Ten a year are needed, two for each robot arm, to join a strain-wave gear to a link's hub and to carry the output bearing. From the gear's mounting face, the flexspline's end face lies at z = 44, with a 20 mm pilot bore and eight M8 threads on a 40 mm circle. The bearing's inner ring, 60 mm in bore, sits from z = 47 to 60, on a peel shim of 0.3 mm that reaches out to 68 mm diameter. At z = 60 the hub arrives with a 20 mm spigot, 4 mm long, and must clamp the ring. Through the joint pass 360 N m at peak. Both the gear and the bearing need to run true to one axis.

One turned piece sets the axis for gear, bearing and hub. A 19.96 mm spigot enters the flexspline, and a 20 mm recess, 5 mm deep, takes the hub's spigot. I use C45 steel, so that the bearing seat can be ground to 59.99 mm and expands with the ring.

The shoulder is 68 mm across and ends at z = 46.9. From a shoulder at 46.7, the ring on its full 0.3 mm shim ends only level with the flange, and peeling the shim sinks it further: the hub then seats on the flange and doesn't clamp the ring. With the shoulder 0.2 mm higher, the ring stands 0.2 mm proud on the full shim, which is peeled until 0.02 to 0.05 mm is left for the hub to pinch. That is easier than grinding the shoulder to match.

Eight 9 mm holes let the hub's screws pass straight into the flexspline. At about 25 kN each, friction holds 8 × 25,000 × 0.15 × 0.02 = 600 N m, against the peak of 360. The holes leave 5.5 mm of steel to the bearing seat. A 14 mm bore runs through the middle.

The part in CadQuery (millimetres):

```python
"""Output flange. Carries the bearing's inner ring, clamped between the flexspline and the link's hub."""

import cadquery as cq

GEAR_PILOT = 20
CUP_LENGTH = 44
CUP_CIRCLE = 40
OUTPUT_BEARING = (60, 90, 13)
OUTPUT_BEARING_Z = 47
OUTPUT_SEAL = (68, 80, 5)
OUTPUT_FACE = OUTPUT_BEARING_Z + OUTPUT_BEARING[2]
CLEAR = {3: 3.4, 4: 4.5, 5: 5.5, 6: 6.6, 8: 9, 10: 11}

OUTPUT_SEAT = OUTPUT_BEARING[0] - 0.01
SHIM_T = 0.3
RING_PROUD = 0.2  # of the flange on the full shim, which is peeled until the hub pinches the ring by 0.02 to 0.05
SHIM_Z = OUTPUT_BEARING_Z - SHIM_T + RING_PROUD
OUTPUT_FLANGE = [(14, CUP_LENGTH - 4), (GEAR_PILOT - 1, CUP_LENGTH - 4), (GEAR_PILOT - 0.04, CUP_LENGTH - 3.5), (GEAR_PILOT - 0.04, CUP_LENGTH), (OUTPUT_SEAL[0], CUP_LENGTH),
                 (OUTPUT_SEAL[0], SHIM_Z), (OUTPUT_SEAT, SHIM_Z), (OUTPUT_SEAT, OUTPUT_FACE - 0.5), (OUTPUT_BEARING[0] - 1, OUTPUT_FACE),
                 (GEAR_PILOT + 1, OUTPUT_FACE), (GEAR_PILOT, OUTPUT_FACE - 0.5), (GEAR_PILOT, OUTPUT_FACE - 5), (14, OUTPUT_FACE - 5)]

flange = (
    cq.Workplane("XZ")
    .polyline([(d / 2, z) for d, z in OUTPUT_FLANGE])
    .close()
    .revolve(360, (0, 0), (0, 1))
    .faces(">Z")
    .workplane(origin=(0, 0, OUTPUT_FACE))
    .polarArray(CUP_CIRCLE / 2, 0, 360, 8)
    .hole(CLEAR[8], OUTPUT_FACE - CUP_LENGTH)
)

result = flange
```
